A roller is wanted to hold up the upper run of a small steel track and keep it in line, 800 a year. It turns with a pressed-in bronze bush, 9 mm outside and 24.6 mm long, on a fixed axle with 25 mm between its end faces. The axle's centre is 16 mm above the beam's flat top. The track rides on two rails, 18 mm over their outer sides, made of links that can stand 0.3 mm to the side of one another. The load is about 40 N at 0.1 m/s, with grit and water about, and the track pushes sideways when the machine turns.

Rails that step sideways from link to link must not catch on the roller's edge. The tread is 19 mm wide between two flanges, half a millimetre more than the rails on each side. The inner face of each flange leans back 0.8 mm over its 1.5 mm of height, so a link that stands off is led in.

The roller is turned and parted from C45 bar, which wears better against steel rails than a mild steel would. A tread radius of 7 mm leaves a 2.5 mm wall round the bush, and the flanges still clear the beam by 7.5 mm. The bore is reamed to 9 H7 for the press fit. At 23 mm the roller is shorter than its bush, which stands out 0.8 mm at each end, so bronze and not steel rubs on the axle's end faces.

The part in CadQuery (millimetres):

```python
"""Carrier roller."""

import cadquery as cq

ROLLER_W = 23
TREAD_W = 19
FLANGE_LEAD = 0.8  # the inner face of a roller's flange leans back by this, and leads in a rail that stands off by its side play
CARRIER_R = 7
CARRIER_RIM = 1.5
CARRIER_BUSH_D = 9


def both_ends(half):
    """The section of a wheel that is alike on both sides of z = 0."""
    return [(r, -z) for r, z in half] + half[::-1]


section = both_ends([
    (CARRIER_BUSH_D / 2, ROLLER_W / 2),
    (CARRIER_R + CARRIER_RIM, ROLLER_W / 2),
    (CARRIER_R + CARRIER_RIM, TREAD_W / 2 + FLANGE_LEAD),
    (CARRIER_R, TREAD_W / 2),
])

piece = cq.Workplane("XZ").polyline(section).close().revolve(360, (0, 0), (0, 1))
piece = piece.faces("<Z or >Z").edges(cq.selectors.RadiusNthSelector(0)).chamfer(0.3)
piece = piece.faces("<Z or >Z").edges(cq.selectors.RadiusNthSelector(-1)).chamfer(0.4)

result = piece
```
